Behind the window of an oven door, a flat panel on each side lines the space where cooling air rises. This part holds one such panel to the door's skin. Sizes are for the right side, from the window's centre and, for depth, from the door's face.

- The skin's rear face is 1.5 mm deep.
- The panel's outer face is 215 mm from centre. It spans 249 mm above and below, from 5 to 43.5 mm deep.
- Six 4.2 mm tapping screws come through it from the window side, 14 mm deep, at 60, 180 and 235 mm above and below.
- Ledges cross the door above and below, their near faces 250 mm from centre. Each has a flange on the skin, up to 3.5 mm deep, that reaches back to 230 mm from centre.
- The load is the panel's 0.2 kg and a push during assembly.
- Two per door, one each side: 600 a year.

The outermost screws cause the only difficulty. They sit 235 mm from centre, where the ledges' flanges already occupy the skin. So the part is an angle whose ends are cut back: over the last 20 mm everything less than 6 mm deep is removed. The leg beside the panel carries on as a tongue, 2.5 mm clear of the flange, and takes the last screw.

Elsewhere one 20 mm leg lies on the skin for welding, and the other stands against the panel, reaching 24 mm deep. That puts the screws well inside its edges. The length is 490 mm, 5 mm short of each ledge.

With so little load, 1.5 mm DC01 is ample, and it is thick enough for tapping screws in 3.3 mm holes. Laser cutting makes the outline, end cuts and holes together; a single fold finishes it. The holes are symmetrical about the centre, so the same piece turned half round fits the left side. Powder coating follows welding.

CAD program (CadQuery, mm):

```python
"""Door stile."""

import cadquery as cq

T = 1.5
PILOT = 3.3
LEDGE_Z = 250
STILE_X = 215
BOTH = (-1, 1)

# folded sheet; the inside radius is T
stile = (
    cq.Workplane("XY")
    .polyline([
        (STILE_X, T),
        (STILE_X + 20, T),
        (STILE_X + 20, 2 * T),
        (STILE_X + T, 2 * T),
        (STILE_X + T, 24),
        (STILE_X, 24),
    ])
    .close()
    .extrude(LEDGE_Z - 5, both=True)
)
stile = stile.edges("|Z and <X and <Y").fillet(2 * T)
stile = stile.edges(cq.selectors.NearestToPointSelector((STILE_X + T, 2 * T, 0))).fillet(T)

for s in BOTH:  # clears the ledges' flanges
    stile = stile.cut(cq.Workplane("XY", origin=(STILE_X, 0, s * LEDGE_Z)).box(50, 12, 50))

screws = (
    cq.Workplane("YZ", origin=(STILE_X - T, 0, 0))
    .pushPoints([(14, s * z) for s in BOTH for z in (60, 180, 235)])
    .circle(PILOT / 2)
    .extrude(3 * T)
)

result = stile.cut(screws)
```
